- Surrounds a 150 mL contrast syringe and keeps it from bursting. Staff must see the contrast and any air.
- Syringe: 43.8 mm outside, 40 bore, 8.27 MPa; loaded from behind. Two opposite ears, 10 mm wide, reach 27 mm radius and must stop it turning.
- Datum: rear face of the metal ring that holds the jacket.
- Ring: bore 68.1 mm, narrowing from 6.4 mm at 30 degrees to the axis down to 60.1, with a 12 mm radius where the cone meets that bore, and ending at 21.5. Two M3 set screws, opposite each other and square to the ears, reach in to 30.7 mm radius at 3.5 mm; they may only key it.
- The ears end at 3.5 mm. The plunger's seal never comes behind 23 mm.
- Front: a nose piece, put in from behind, with a 40 mm rim at 171.7 mm that narrows at 30 degrees to a 33.9 mm neck.
- Thrust: 10.4 kN forward, nose to ring.
- Disinfectant; 150 a year.

It must be clear and tough, so it is polycarbonate, turned from thick tube and polished; a moulding this thick would be hard to keep free of voids.

The bore is 44 mm, 0.2 over the syringe, and the outside 60 to suit the ring. If the syringe passes on 7.5 MPa (8.27 x 40/44), the hoop tension at the bore is 7.5 x (30² + 22²) / (30² - 22²) = 25 MPa. Along the axis, 10.4 kN on 1,307 mm² adds 8 MPa.

Polycarbonate yields at about 60 MPa, but disinfectant can crack it at far less, and turning leaves stress in it. So each jacket is annealed at about 120 °C after polishing and cooled slowly, and cleaned only with agents that are safe on stressed polycarbonate. One that shows crazing is scrapped. The notes at the head of the program call for all this, and the rules on cleaning and scrapping also go into the injector's instructions for use.

Thrust enters and leaves on cones at 30 degrees, blended with 12 mm radii, because threads would notch the plastic. At the rear a 68 mm flare sits in the ring; at the front the bore narrows to 34 mm around the nose.

Slots 10.4 mm wide take the ears, well behind the pressurised length. Two more, 3.3 mm wide and open to the rear, pass the set screws, so the jacket can settle into its cone without loading them.

CAD program (CadQuery, mm):

```python
"""Pressure jacket. The syringe is loaded from behind.

z runs forward along the axis. The datum, the ring's rear face, lies at z = 360.5; the jacket begins 0.5 in front of it.

Polycarbonate, turned and polished, then annealed at about 120 degrees C and cooled slowly.
Clean it only with agents that are safe on stressed polycarbonate; scrap it if it shows crazing.
"""

import math
import cadquery as cq

LEAD_IN = 0.5
RING_SCREW_Z = 364
SCREW_SLOT_W, SCREW_SLOT_PLAY = 3.3, 0.3  # open to the rear: under pressure the jacket slides 0.4 forward past the ring's screws
JACKET_D = 60
JACKET_BORE = 44
JACKET_Z = 361
JACKET_SHOULDER = 538
FLARE_D = 68
FLARE_Z = 367
SEAT_Z = 528.7
SEAT_ANGLE = 30
SEAT_R = 12
NOSE_NECK_D = 34
EAR_W = 10
EAR_END = 364


def half_section(*points):
    """Half the section of a turned piece from (diameter, z) corners; a third size chamfers the corner, or rounds it if negative."""
    corners = [(d / 2, z) for d, z, *_ in points]
    section = cq.Sketch().polygon(corners + corners[:1])
    for d, z, size in (p for p in points if len(p) == 3):
        section.reset().vertices(cq.NearestToPointSelector((d / 2, z, 0)))
        if size > 0:
            section.chamfer(size)
        else:
            section.fillet(-size)
    return section.reset()


def seat_z(d, base_d, base_z):
    """Where a seat has narrowed to d."""
    return base_z + (base_d - d) / 2 / math.tan(math.radians(SEAT_ANGLE))


def cone_z(d, base_d, base_z):
    """Where a cone of 45 degrees has narrowed to d."""
    return base_z + (base_d - d) / 2


RING_SCREW_R = FLARE_D / 2 - 3.3
JACKET_END, EAR_SLOT = cone_z(NOSE_NECK_D + 1, JACKET_D, JACKET_SHOULDER), (EAR_W + 0.4, EAR_END + 0.5)


def jacket_section():
    return half_section(
        (JACKET_BORE, JACKET_Z, 1),
        (FLARE_D, JACKET_Z, LEAD_IN),
        (FLARE_D, FLARE_Z),
        (JACKET_D, seat_z(JACKET_D, FLARE_D, FLARE_Z), -SEAT_R),
        (JACKET_D, JACKET_SHOULDER, -6),
        (NOSE_NECK_D + 1, JACKET_END),
        (NOSE_NECK_D, JACKET_END),
        (NOSE_NECK_D, seat_z(NOSE_NECK_D, JACKET_BORE, SEAT_Z)),
        (JACKET_BORE, SEAT_Z, -SEAT_R),
    )


SCREW_SLOT_FLOOR = RING_SCREW_R - SCREW_SLOT_PLAY


def screw_slot():
    """The slot in which one of the ring's set screws keys the jacket, from its floor outwards."""
    return (
        cq.Workplane("YZ", origin=(SCREW_SLOT_FLOOR, 0, JACKET_Z))
        .slot2D(2 * (RING_SCREW_Z - JACKET_Z) + SCREW_SLOT_W, SCREW_SLOT_W, 90)
        .extrude(FLARE_D / 2)
    )


ear_slot = cq.Workplane("XY", origin=(0, 0, JACKET_Z)).box(
    EAR_SLOT[0], 2 * FLARE_D, EAR_SLOT[1] - JACKET_Z, centered=(True, True, False)
)

jacket = (
    cq.Workplane("XZ")
    .placeSketch(jacket_section())
    .revolve(360, (0, 0, 0), (0, 1, 0))
    .cut(ear_slot)
)
for turn in (0, 180):
    jacket = jacket.cut(screw_slot().rotate((0, 0, 0), (0, 0, 1), turn))

result = jacket
```
